A height gauge touches and marks its work with a carbide edge. This part carries that edge from the gauge's jaw.

- The shank is the trade standard, 6.35 × 12.7 mm. It is clamped either on top of the jaw or under it.
- The jaw is 6.35 mm thick and 12 mm high, and runs 25.8 mm from an upright to its free end. A clamp takes the middle 19 mm.
- The edge lies 59.9 mm from the upright.
- At the slider's lowest point the jaw's underside is 28.8 mm above the surface plate. Clamped under the jaw, the edge must reach the plate; clamped on top, it must still hang below the jaw.
- The carbide tip is a wedge 8 mm long, 2.2 mm thick and 6.35 mm wide, with a 30° bevel. Only the tip may touch the plate.
- The edge bears 10 N in any direction, and spring there becomes height error.
- Light oil and chips. Yearly need: 4,000.

The drop from shank to edge decides the shape. With 17 mm from the shank's lower face to the edge, the edge hangs 5 mm below the jaw when the shank lies on top. Under the jaw it hangs 17 + 12.7 = 29.7 mm down, 0.9 mm more than the plate needs.

This cranked shape is investment cast in stainless 420, which avoids milling it from a block. The shank is hardened and ground, since both its long faces serve as seats. The toe stays soft for brazing.

The scriber's own upright is 9.6 mm wide and passes the jaw's end with 4.5 mm to spare. Ten newtons at the edge bend it little: 248 × 16.5/(200,000 × 468) × 24.8 = 0.001 mm. The toe, taken as 6 mm high for its taper, adds 10 × 20³/(3 × 200,000 × 114) = 0.001 mm, and the shank's free length before the jaw 10 × (34.1³ − 24.8³)/(3 × 200,000 × 1,084) = 0.0004 mm. In all the edge springs by about 0.003 mm.

The tip sits in a step that supports its back and the last 3 mm of its top. The steel sole lies 0.5 mm above the carbide's, so only carbide touches the plate. Over the tip the steel ends in a blunt 0.7 mm nose, because a feather edge would not cast.

The part in OpenSCAD (millimetres):

```openscad
// Scriber. Its origin is the scribing edge; stock stands round the shank, on the bevel and on the tip's seat.

$fn = 96;

FRAME_X = [-22, 25.5];
SHANK_T = 6.35;
SHANK_H = 12.7;
ARM_X = [-33.7, FRAME_X[0]];
POINT_X = -93.6;
SHIN_X = [-73.6, -64];
DROP = 17;
TOE_H = 8;
BEVEL = 30;
TIP_L = 8;
TIP_T = 2.2;
TIP_PROUD = 0.5;
CROOK_R = 0.8;
NOSE = 0.7;  // the steel ends blunt over the tip

stock = 0;

run = 1 / tan(BEVEL);
shin = SHIN_X[0] - POINT_X;
heel = SHIN_X[1] - POINT_X;
end = ARM_X[0] - 0.2 - POINT_X;
nose = TIP_T + NOSE;
blunt = 1.5 * stock;
low = DROP - stock;
high = DROP + SHANK_H + stock;
end_chamfer = 1.5 + stock;
shin_chamfer = 1 + stock;

module plan() {
    steps = $fn / 4;
    crook = [for (i = [0 : steps])
        [shin - CROOK_R + CROOK_R * cos(90 * i / steps),
         TOE_H + CROOK_R - CROOK_R * sin(90 * i / steps)]];

    polygon(concat(
        [
            [TIP_L, TIP_PROUD],
            [heel, TIP_PROUD],
            [heel, low],
            [end - end_chamfer, low],
            [end, low + end_chamfer],
            [end, high - end_chamfer],
            [end - end_chamfer, high],
            [shin + shin_chamfer, high],
            [shin, high - shin_chamfer]
        ],
        crook,
        [
            [(TOE_H - blunt) * run, TOE_H],
            [nose * run, nose + blunt],
            [nose * run, TIP_T - stock],
            [TIP_L, TIP_T - stock]
        ]
    ));
}

module scriber() {
    linear_extrude(height = SHANK_T + 2 * stock, center = true)
        plan();
}

scriber();
```
